Each servo motor carries its data on one flat side of an aluminium housing, and a second copy travels with it for fixing to the machine with two 2 mm rivets. The flat is 50 mm high and 200 long between grooves; it reaches about 100 °C and meets coolant splash. With two to a motor, 10,000 are needed a year.

One plate serves both places, so one stamping tool makes all 10,000. I use 5052-H32 sheet, 0.8 mm thick: it resists coolant, expands with the housing it is bonded to, and stays stiff enough to handle as a loose spare.

At 74 x 38 mm it lies on the 50 mm flat without bridging a groove. Two 2.2 mm holes, 69 mm apart on the long centre line, take the rivets and leave 1.4 mm of metal to the ends. Holes of 2 mm would have no clearance round a 2 mm shank, so the rivets might not go in. On the motor the holes go unused, since drilling the housing for rivets would only add work. The corners have a 1 mm radius so that they don't catch a glove.

The model, in FreeCAD:

```python
"""Rating plate."""

from math import cos, radians, sin
import FreeCAD as App
import Part
from FreeCAD import Vector

PLATE = (74, 38)
PLATE_CORNER = 1
PLATE_THICK = 0.8
PLATE_HOLE, PLATE_PITCH = 2.2, 69  # for riveting the spare to the machine; clears 2 mm rivets


def polar(radius, angle):
    return radius * cos(radians(angle)), radius * sin(radians(angle))


def circle_of(diameter, count, first):
    return [polar(diameter / 2, first + k * 360 / count) for k in range(count)]


PLATE_HOLES = circle_of(PLATE_PITCH, 2, 0)


def rounded_plate(width, height, radius, thick):
    box = Part.makeBox(width, height, thick, Vector(-width / 2, -height / 2, 0))
    corners = [
        e for e in box.Edges
        if abs(e.Vertexes[0].Z - e.Vertexes[-1].Z) > thick / 2
    ]
    return box.makeFillet(radius, corners)


plate = rounded_plate(*PLATE, PLATE_CORNER, PLATE_THICK)
for x, y in PLATE_HOLES:
    plate = plate.cut(Part.makeCylinder(PLATE_HOLE / 2, PLATE_THICK + 2, Vector(x, y, -1)))

result = plate
Part.show(result)
```
